- Rear panel of a mains charging dock that stands against a wall.
- Datum: room floor, on the dock's centre line, seen from behind.
- Case: 334 wide and 307 high, top corners R80. The panel ends 2 above the floor.
- Screw points for 2.9 mm screws: (±133, 9), (±160, 127), (±92, 299.6).
- An earthed metal plate stands 8 behind the panel on M3 spacers at (±102, 236) and (29, 90). Through it, two charging pins, on the centre line at heights 106 and 138, push the panel outward with about 20 N in all.
- A loose cover, 144.8 × 58.8 × 3, centred at height 138, is held by magnets on that plate. It must lie flush and be lifted out with fingers.
- The dock's floor has two tabs, 20 wide and 3 thick, at x ±92, from height 2 to 5.
- Flame-retardant; 300 a year.

Being flat but for one cemented rib, with many openings, this panel is routed from 3 mm flame-retardant ABS sheet in one clamping, with no tool to pay for. A laser is ruled out: ABS melts and chars under it and gives off hydrogen cyanide, and many flame retardants add corrosive gas. A 2 mm cutter leaves R1 in the square corners of the lower notches, which still clears the tabs.

It takes the case's full outline, so its edge lies flush all round. The nine screw holes are 3.4 mm, which suits both the M3 and the 2.9 mm screws and leaves some play for a formed case.

The opening for the cover is 146 × 60, a gap of 0.6 mm all round. Above it a slot 66 wide rises another 15 mm, enough for fingertips behind the cover's upper edge. The slot stays open, which is acceptable because the earthed plate lies behind it.

At the lower edge two notches, 21.2 wide and 3.2 high, drop over the floor's tabs. They place the panel sideways while the screws go in.

The pins' 20 N enters at three spacers and leaves at six screws round the edge. Some 16 N of it comes through the lowest spacer, onto the strip below the opening, 106 × 3 on a span of about 300. At 7 N/mm² that is a light load for the sheet's strength, but not for its stiffness: taken as a plain beam, with a modulus of 2200 N/mm², the bare strip would bow by about 16 mm if nothing stopped it. A wall close behind would stop it sooner, but where the dock stands a little off the wall, the cover would not stay flush.

So a rib, 3 thick, 20 deep and 260 long, is routed from the same sheet and cemented on edge across the inside at height 70, 3.5 below the earthed plate. It raises the strip's second moment of area from about 240 to 8900 mm⁴, and the bow falls to about 0.5 mm, the plain ends beyond the rib included. The lowest spacer stands 20 above the rib, so its 16 N also twists the strip by about 1.5°, which adds another 0.5 mm at the spacer. With the pins pushed in, the cover thus stays within about 1 mm of flush.

CAD program (CadQuery, mm):

```python
"""Dock back, drawn lying flat: x is to the right seen from behind, y the height above the room floor, and z points outward, to the wall."""

import math
import cadquery as cq


def sin(degrees):
    return math.sin(math.radians(degrees))


def cos(degrees):
    return math.cos(math.radians(degrees))


def pair(x, y):
    return [(-x, y), (x, y)]


WALL = 3  # of the plastic covers
CLEAR = {3: 3.4, 4: 4.5, 5: 5.5, 6: 6.6}  # clearance holes, ISO 273
DOOR_GAP = 0.6
DOCK_W = 334
DOCK_H = 307
DOCK_R = 80
DOCK_LOW = 2
DOCK_SCREW_EDGE, DOCK_SIDE_SCREW_Z, DOCK_LOW_SCREW_X, DOCK_TOP_SCREW_ANGLE = 7, 127, 133, 86
DOCK_CHASSIS_SCREWS = pair(102, 236) + [(29, 90)]
HATCH, HATCH_Z, FINGER_SLOT = (146, 60), 138, (66, 15)
DOCK_TAB_X = 92
DOCK_TAB_W = 20
RIB_L, RIB_DEPTH, RIB_Z = 260, 20, 70  # stiffens the strip below the hatch against the pins' push; it passes below the earthed plate


def rounded_block(width, height, radius, y):
    return cq.Workplane("XY", origin=(0, y, 0)).rect(width, height).extrude(WALL).edges("|Z").fillet(radius)


DOCK_TOP_SCREW = (DOCK_W / 2 - DOCK_R + (DOCK_R - DOCK_SCREW_EDGE) * cos(DOCK_TOP_SCREW_ANGLE), DOCK_H - DOCK_R + (DOCK_R - DOCK_SCREW_EDGE) * sin(DOCK_TOP_SCREW_ANGLE))
DOCK_BOSSES = pair(DOCK_LOW_SCREW_X, DOCK_LOW + DOCK_SCREW_EDGE) + pair(DOCK_W / 2 - DOCK_SCREW_EDGE, DOCK_SIDE_SCREW_Z) + pair(DOCK_TOP_SCREW[0], DOCK_TOP_SCREW[1] - 0.2)

result = (
    cq.Workplane("XY")
    .moveTo(0, (DOCK_LOW + DOCK_H) / 2)
    .rect(DOCK_W, DOCK_H - DOCK_LOW)
    .extrude(WALL)
    .edges("|Z and >Y")
    .fillet(DOCK_R)
    .cut(rounded_block(*HATCH, 2, HATCH_Z))
    .cut(rounded_block(FINGER_SLOT[0], 2 * FINGER_SLOT[1], 1.5, HATCH_Z + HATCH[1] / 2))
    .pushPoints(pair(DOCK_TAB_X, DOCK_LOW))
    .rect(DOCK_TAB_W + 2 * DOOR_GAP, 2 * WALL + 0.4)
    .cutBlind(WALL)
    .pushPoints(DOCK_BOSSES + DOCK_CHASSIS_SCREWS)
    .circle(CLEAR[3] / 2)
    .cutBlind(WALL)
)

rib = cq.Workplane("XY", origin=(0, RIB_Z, 0)).rect(RIB_L, WALL).extrude(-RIB_DEPTH)
result = result.union(rib)  # cemented on edge to the inside
```
